This part closes the inner end of a drone's removable arm. It holds the electrical plug, carries a seal and sets the arm's angle of twist as it is pushed home.

Datum: the end face of the arm's tube, on its axis; minus is towards the craft.
- Tube: carbon, 35 mm outside, 33 inside, with a notch 4.05 mm wide and 4.5 long at the bottom of its end. In line with the notch, at 518.5 mm, a 3.1 mm hole takes the M3 screw that sets the angle of the rotor's mount on the tube; a clamp then holds the mount.
- Socket bore: 35.1 mm, inner end at -5.5 mm. It is to be sealed by a 31.5 x 2 O-ring centred at -2.5 mm.
- Frame plate: 5 mm thick, give or take 0.04 mm, and upright, in the arm's middle plane. It ends at -5.5 mm, above and below a connector, and must guide the arm before the contacts meet.
- Connector: the arm's half is 20.6 x 8.2 mm, long side upright, two corners cut off; its face is at -14 mm. The craft's half reaches out to -7.5 mm.
- Twist: 0.5 N m, from a 10 N side push on the rotor. The rotor may tilt 0.4° at most.
- 600 a year.

Cross slot, keyed pocket, ring groove and hollow spigot in one small piece suit nylon powder printing, and nylon insulates the plug. At 600 a year no mould is needed.

The head is 34.7 mm across and 14 mm long, free in the bore; its front 9 mm is cut down to 15 mm wide. A 32 mm groove leaves the 2 mm O-ring 1.55 mm, a squeeze of 22%. An 8 mm spigot is bonded inside the tube, and a tab 4 mm long and 3 mm wide in the tube's notch roughly sets the angle between them.

A slot runs right across the head, from its face to -5 mm, and straddles the frame plate. It is 5.1 mm wide and up to 34.7 mm tall, so the play is 0.1 mm, or 0.14 mm with the thinnest plate, which allows 0.23° of tilt. Printing alone isn't that accurate, so both flanks are milled. The entry is flared 0.6 mm on each side, for arms that are pushed in a little twisted. 0.5 m­m remains between the slot's floor and the plate, so the plate never stops the arm.

The plug is potted in a pocket with 0.1 mm all round.

The tab is loose in the notch, because it can't set the angle closely enough. At 4 mm wide it would have 0.05 mm of play, but printing can be 0.2 mm out: the tab might not go in, or might tilt the rotor by 0.2 / 17, which is 0.7°. At 3 mm it has 0.52 mm on each side. Printing takes 0.2 mm of that, and 0.32 mm is left for a notch that isn't quite in line with the hole. The spigot's adhesive cures in a jig that holds the slot on a bar and the tube by a pin in its 3.1 mm hole, both without play. That alone isn't enough: the mount's M3 screw has at least 0.05 mm of play each way in that hole, and 0.05 / 17 is 0.17°, which with the slot's 0.23° already makes 0.4°. So the mount is also levelled to a bar in the slot, again without play, before its clamp is tightened. The slot's 0.23° leaves 0.17° for the levelling.

The model, in FreeCAD:

```python
"""Tube insert. Bonded in the tube's root, with the arm's plug potted in it. Its slot takes the frame plate before the contacts meet."""

import FreeCAD as App
import Part
from FreeCAD import Vector

GLUE = 0.1
MR60 = (20.6, 8.2, 6)
TUBE_D = 35
TUBE_WALL = 1
INSERT_TAB = (4, 3)  # length and width: loose in the tube's notch, as a jig sets the angle while the adhesive cures
SEAL_X = -2.5
SEAL_GROOVE = (32, 2.7)
INSERT_L, INSERT_LIP, INSERT_HEAD, INSERT_FLATS, INSERT_SPIGOT, KEY_SLOT = 14, 5, 34.7, 15, (8, 1.5), 5.1
ALONG_X = Vector(1, 0, 0)
ON_EDGE = App.Rotation(Vector(0, 0, 1), Vector(0, -1, 0), ALONG_X)


def turned(outline, axis=Vector(0, 0, 1)):
    """A solid of revolution from its half section: (radius, z) about Z, or (x, radius) about X."""
    points = [Vector(x, 0, z) for x, z in outline]
    face = Part.Face(Part.makePolygon(points + points[:1]))
    return face.revolve(Vector(0, 0, 0), axis, 360)


def make_keyed_plug(width, depth, height):
    """A plug's housing along z: two corners are cut off, so it mates one way only."""
    x, y, c = width / 2, depth / 2, depth / 3
    section = [(c - x, -y), (x, -y), (x, y), (c - x, y), (-x, y - c), (-x, c - y)]
    points = [Vector(px, py, 0) for px, py in section]
    return Part.Face(Part.makePolygon(points + points[:1])).extrude(Vector(0, 0, height))


head, floor, spigot = INSERT_HEAD / 2, SEAL_GROOVE[0] / 2, TUBE_D / 2 - TUBE_WALL - GLUE
near, far, (length, wall) = SEAL_X - SEAL_GROOVE[1] / 2, SEAL_X + SEAL_GROOVE[1] / 2, INSERT_SPIGOT
piece = turned([(-INSERT_L, 0), (-INSERT_L, head - 1), (1 - INSERT_L, head), (near, head), (near, floor), (far, floor), (far, head), (0, head),
                (0, spigot), (length - 0.5, spigot), (length, spigot - 0.5), (length, spigot - wall), (far, spigot - wall), (far, 0)], ALONG_X)

tab = Part.makeCylinder(head, INSERT_TAB[0], Vector(0, 0, 0), ALONG_X)
tab = tab.cut(Part.makeCylinder(spigot - wall, INSERT_TAB[0], Vector(0, 0, 0), ALONG_X))
tab = tab.common(Part.makeBox(INSERT_TAB[0], INSERT_TAB[1], TUBE_D, Vector(0, -INSERT_TAB[1] / 2, -TUBE_D)))
piece = piece.fuse(tab).removeSplitter()

depth, side = INSERT_L - INSERT_LIP, (TUBE_D - INSERT_FLATS) / 2
for y, width in ((-TUBE_D / 2, side), (INSERT_FLATS / 2, side), (-KEY_SLOT / 2, KEY_SLOT)):
    piece = piece.cut(Part.makeBox(depth, width, TUBE_D, Vector(-INSERT_L, y, -TUBE_D / 2)))

mouth = [Vector(x, y, -head) for x, y in (
    (-INSERT_L, -KEY_SLOT / 2 - 0.6), (0.6 - INSERT_L, -KEY_SLOT / 2), (0.6 - INSERT_L, KEY_SLOT / 2), (-INSERT_L, KEY_SLOT / 2 + 0.6))]
piece = piece.cut(Part.Face(Part.makePolygon(mouth + mouth[:1])).extrude(Vector(0, 0, 2 * head)))

plug = make_keyed_plug(MR60[0] + 2 * GLUE, MR60[1] + 2 * GLUE, INSERT_L)
plug.Placement = App.Placement(Vector(-INSERT_L, 0, 0), ON_EDGE)
piece = piece.cut(plug)

result = piece.removeSplitter()
Part.show(result)
```
